- Iron of a four-pole alternator's rotating field: 1,500 rpm, to be sized for 2,250 rpm. Distances are from the shaft's axis.
- Stator: bore 390 mm, length 460 mm, air gap at least 2 mm.
- Shaft: Ø120 for a shrink fit; its key is 32 mm wide and stands 7 mm proud.
- Four insulated field coils: opening 128 mm wide, sides 44 mm thick, from 80 to 148 mm out. At overspeed each long side pulls outward with 48 kN.
- Three 20 mm square pins a pole carry the coil's ends: 162 mm out, 36 mm apart, 7 kN each.
- Six 8 mm damper rods a pole, 12° apart on a 173 mm radius struck from 13 mm out.
- Between poles, a 20 x 15 mm T-bar with a 13 mm neck, its shoulders 96 mm out, is pulled outward with 67 kN, its own centrifugal force included.
- 500 a year.

The flux in this core is almost steady, so 0.65 mm sheets of M800-65A will do. One core takes 460 / 0.65 = 708 of them, which at 500 cores a year justifies a stamping die. The stack is welded and its bore ground to 119.9 mm.

The shoes are 216 mm wide, 128 + 2 x 44, and so cover the coils' sides. At the root they are 33 mm thick, and the coil bends them with 48 kN x 22 mm / (460 x 33² / 6) = 13 MPa.

The pole face has a radius of 180 mm about the damper rods' centre. The gap grows from 2 mm to 4.4 mm at the tips, which brings the voltage nearer to a sine, and 2.9 mm of iron stays over the rods' holes.

The T-slots' lips are 5.8 mm thick: 67 kN / (2 x 5.8 x 460) = 13 MPa in shear. The keyway lies under a pole, away from these slots.

CAD program (CadQuery, mm):

```python
"""Rotor core."""

from math import cos, radians, sin, sqrt
import cadquery as cq

PRESS = 0.1
CORE_L = 460
BORE_R = 195
AIR_GAP, KEY_ANGLE = 2, 90
POLE_ANGLES = [KEY_ANGLE + 90 * k for k in range(4)]
POLE_W, SHOE_W, SHOE_ARC_R = 128, 216, 180
POLE_ROOT, SHOE_UNDER = 80, 148  # from the axis, along the pole
NOTCH_R = (POLE_ROOT + POLE_W / 2) / sqrt(2)  # the flat between two poles
SHOE_CENTRE = BORE_R - AIR_GAP - SHOE_ARC_R
DAMPER_HOLE_D = 8.2
DAMPER_R = 173
DAMPER_ANGLES = (-30, -18, -6, 6, 18, 30)
END_PLATE_T = 4
PIN_W = 20
PIN_CORNER = 2
PIN_PITCH = 36
NUT_BAR_W = 20
NUT_BAR_T = 15
NUT_BAR_R = 96
NUT_SLOT_W, NUT_SLOT_H, NUT_SLOT_MOUTH = NUT_BAR_W + 0.4, NUT_BAR_T + 2, 14
CORE_SEAT_D = 120
KEYS = {  # DIN 6885 A: width, height, depth in the shaft, seat diameter
    "core": (32, 18, 11, CORE_SEAT_D),
}


def polar(r, angle):
    return r * cos(radians(angle)), r * sin(radians(angle))


def mirrored(half):
    """An outline from its half above the x axis."""
    return [(x, -y) for x, y in half] + half[::-1]


def keyway(key):
    """Width of a DIN 6885 keyway in a hub, and its floor's distance from the axis."""
    width, height, depth, seat_d = KEYS[key]
    return width, seat_d / 2 + height - depth + 0.4


def keyed_bore(key, length, fit=-PRESS):
    """A bore from z = 0 with its keyway toward +x."""
    width, floor = keyway(key)
    bore = cq.Workplane("XY").circle((KEYS[key][3] + fit) / 2).extrude(length)
    slot = cq.Workplane("XY").center(floor / 2, 0).rect(floor, width).extrude(length)
    return bore.union(slot)


def damper_places():
    """Of the pole on +x."""
    return [(SHOE_CENTRE + polar(DAMPER_R, a)[0], polar(DAMPER_R, a)[1]) for a in DAMPER_ANGLES]


def pin_places():
    return [(SHOE_UNDER + END_PLATE_T + PIN_W / 2, k * PIN_PITCH) for k in (-1, 0, 1)]


def pole_stack(length, fit, pin_play=0.3):
    """Four salient poles; the shoes' arc is tighter than the bore, so that the gap widens toward their tips."""
    notch = (POLE_ROOT + POLE_W / 2) / 2
    tip = SHOE_CENTRE + sqrt(SHOE_ARC_R**2 - (SHOE_W / 2) ** 2)
    half = [(notch, notch), (POLE_ROOT, POLE_W / 2), (SHOE_UNDER, POLE_W / 2), (SHOE_UNDER, SHOE_W / 2), (tip, SHOE_W / 2)]
    pole = (
        cq.Workplane("XY")
        .polyline([*half[::-1], (0, 0), *[(x, -y) for x, y in half]])
        .threePointArc((SHOE_CENTRE + SHOE_ARC_R, 0), half[-1])
        .close()
        .extrude(length)
    )
    dampers = cq.Workplane("XY").pushPoints(damper_places()).circle(DAMPER_HOLE_D / 2).extrude(length)
    pins = (
        cq.Workplane("XY")
        .pushPoints(pin_places())
        .rect(PIN_W + pin_play, PIN_W + pin_play)
        .extrude(length)
        .edges("|Z")
        .fillet(PIN_CORNER)
    )
    pole = pole.cut(dampers).cut(pins)

    stack = cq.Workplane("XY")
    for angle in POLE_ANGLES:
        stack = stack.union(pole.rotate((0, 0, 0), (0, 0, 1), angle))
    return stack.cut(keyed_bore("core", length, fit))


fit = -PRESS

floor, half, mouth = NUT_BAR_R - NUT_SLOT_H, NUT_SLOT_W / 2, NUT_SLOT_MOUTH / 2
slot = (
    cq.Workplane("XY")
    .polyline([(floor, half), (floor, -half), *mirrored([(NUT_BAR_R, half), (NUT_BAR_R, mouth), (NOTCH_R + 1, mouth)])])
    .close()
    .extrude(CORE_L)
    .edges("|Z and <X")
    .fillet(2)
)

result = pole_stack(CORE_L, fit)
for angle in POLE_ANGLES:
    result = result.cut(slot.rotate((0, 0, 0), (0, 0, 1), angle + 45))
```
